This block carries a vacuum sucker on a sheet feeder's plain 14 mm shaft. It must slide and turn on the shaft, then lock with a common key. Taking the shaft's centre line as datum, the sucker's guide sleeve has its axis 27 mm to one side and square to the shaft. The sleeve is 33.38 mm across and 22 mm long; its 38 mm flange seats on a face 10 mm in front of the datum.

A bracket stands on the end face 20 mm along the shaft from the sleeve's axis, centred on that axis and 4 mm in front of the datum. It has a tongue of 13.92 x 4.92 x 1.5 mm, long side across the shaft, and two M4 screws 13 mm either side that enter 6.5 mm. Estimated blows of 40 N act along the sleeve. The block swings with the shaft, so it should be light; 1,000 are needed a year.

The blows try to turn the block with 40 × 0.027 = 1.1 N m. A slit clamp holds this without marking the shaft. The block is milled from 6061-T6 and anodised, as a plain 65 x 40 x 20 mm plate.

The 33.5 mm seat leaves 0.12 mm for bonding the sleeve. It also leaves 3.25 mm of metal to the three nearest outer faces and to the shaft bore. A 1.5 mm slit runs from the bore to the near side. An M6 screw passes a 6.6 mm hole in the rear jaw and pulls on thread in the front one. At 4 N m it gives about 3.3 kN; even half of that grips with 0.1 × 2 × 1,650 × 0.007 = 2.3 N m.

The tongue's pocket is 1.8 mm deep, so the bracket seats on its foot. This leaves 1.45 mm above the sleeve's seat. The M4 holes are tapped through into that seat, which gives the screws their full 6.5 mm of thread.

CAD program (CadQuery, mm):

```python
"""Right block. Origin at the lower front corner on the slit's side, with z along the shaft and the front toward -y.
The shaft's centre line, the brief's datum, lies at x = 18, y = 10."""

import cadquery as cq

EDGE = 0.3
BLOCK_W, BLOCK_T, BLOCK_H = 65, 20, 40
BLOCK_CORNER, BLOCK_EDGE = 1, 0.4
SHAFT_D, SHAFT_X = 14, 18  # H8, for the feeder's 14 mm carrier shaft
SLIT = 1.5
CLAMP_D = 6
CLAMP_X = 6
CLAMP_CLEAR = 6.6
AXIS_X, AXIS_Z = 45, BLOCK_H / 2
M4 = 4
M4_DRILL = 3.3
SLEEVE_D = 33.5
BRACKET_T = 8
BRACKET_Y = 2
BRACKET_SCREW_X = 13
BRACKET_THREAD = 10
BRACKET_DEPTH = 13
TONGUE_L = 14
TONGUE_W = 5
POCKET_DEPTH = 1.8
SIDES = (-1, 1)

part = (
    cq.Workplane("XY")
    .box(BLOCK_W, BLOCK_T, BLOCK_H, centered=False)
    .edges("|Y")
    .fillet(BLOCK_CORNER)
    .faces("<Y or >Y")
    .edges()
    .chamfer(BLOCK_EDGE)
)

# Shaft clamp
part = (
    part.faces(">Z")
    .workplane(origin=(SHAFT_X, BLOCK_T / 2, BLOCK_H))
    .hole(SHAFT_D)
    .edges("%CIRCLE and (<Z or >Z)")
    .chamfer(BLOCK_EDGE)
)
slit = (
    cq.Workplane("XY")
    .box(SHAFT_X, SLIT, BLOCK_H, centered=(False, True, False))
    .translate((0, BLOCK_T / 2, 0))
)
part = (
    part.cut(slit)
    .faces("<Y")
    .workplane(origin=(CLAMP_X, 0, AXIS_Z))
    .hole(CLAMP_D, BLOCK_T / 2)
    .faces(">Y")
    .workplane(origin=(CLAMP_X, BLOCK_T, AXIS_Z))
    .cskHole(CLAMP_CLEAR, CLAMP_CLEAR + 2 * EDGE, 90, BLOCK_T / 2)
)

# Seat of the sleeve
part = (
    part.faces("<Y")
    .workplane(origin=(AXIS_X, 0, AXIS_Z))
    .hole(SLEEVE_D)
    .faces("<Y or >Y")
    .edges(cq.selectors.RadiusNthSelector(-1))
    .chamfer(BLOCK_EDGE)
)

# Pocket for the bracket's tongue
part = (
    part.faces(">Z")
    .workplane(origin=(AXIS_X, BRACKET_Y + BRACKET_T / 2, BLOCK_H))
    .slot2D(TONGUE_L, TONGUE_W)
    .cutBlind(-POCKET_DEPTH)
    .faces(">Z")
    .edges(
        cq.selectors.BoxSelector(
            (AXIS_X - TONGUE_L / 2, BRACKET_Y, BLOCK_H - 1),
            (AXIS_X + TONGUE_L / 2, BRACKET_Y + BRACKET_T, BLOCK_H + 1),
        )
    )
    .chamfer(EDGE)
)

# Threads for the bracket
part = (
    part.faces(">Z")
    .workplane(origin=(AXIS_X, BRACKET_Y + BRACKET_T / 2, BLOCK_H))
    .pushPoints([(side * BRACKET_SCREW_X, 0) for side in SIDES])
    .cboreHole(M4_DRILL, M4, BRACKET_THREAD, BRACKET_DEPTH)
)

result = part
```
